- The core of a small urethane belt wheel at the tip of a robot's arm. It gives the bearings a firm seat, which the urethane can't.
- Wheel: 25.4 wide and 47.4 across, with a groove in the middle of its rim down to 40.4 mm diameter. Its bore is made to suit the hub.
- Two sealed ball bearings, 10 x 19 x 5, flush with the wheel's two faces; their inner rings are 12.9 across and stand still on a 10 mm pin.
- Inner and outer faces of the wheel are the datums; nothing may stand proud of them.
- Load: up to 577 N across the wheel when one tip takes the arm's full 127 N m at 220 mm.
- Wet and gritty. 20 a year.

The urethane wants as much thickness as it can get, and the bearings want a stiff ring round them. At 25 mm outside, the hub keeps 3 mm of metal round each bearing and leaves the wheel 7.7 mm under its groove.

It is as long as the wheel, 25.4 mm, with a 5 mm deep seat at each end. The outer rings turn, so the seats are 0.01 under 19 mm for a press fit. Between them the bore is 16.5, which gives each outer ring a shoulder of 1.2 mm and stays clear of the inner ring.

The outside is 0.06 smaller than a 25 mm bore, room for a film of adhesive over the full length. This is a plain turned sleeve, and 6061 does for it, since it has no threads and carries little stress.

The model, in CadQuery:

```python
"""Tip hub."""

import cadquery as cq

LEAD_IN = 0.5
SEAT_GRIP = 0.01  # seats of the bearings' outer rings, which turn, M7
BOND_PLAY = 0.03
PULLEY_W = 25.4
TIP_BEARING = (10, 12.9, 19, 5)
TIP_HUB_D, TIP_HUB_BORE = 25, 16.5


def make_tip_hub():
    """Bonded into the tip idler, with a seat for a 6800 at each end."""
    outside, seat, width = TIP_HUB_D / 2 - BOND_PLAY, (TIP_BEARING[2] - SEAT_GRIP) / 2, TIP_BEARING[3]
    return (
        cq.Workplane("XY")
        .circle(outside)
        .extrude(PULLEY_W)
        .faces(">Z")
        .workplane()
        .cboreHole(TIP_HUB_BORE, 2 * seat, width)
        .faces("<Z")
        .workplane()
        .hole(2 * seat, width)
        .faces("<Z or >Z")
        .edges()
        .chamfer(LEAD_IN)
    )


result = make_tip_hub()
```
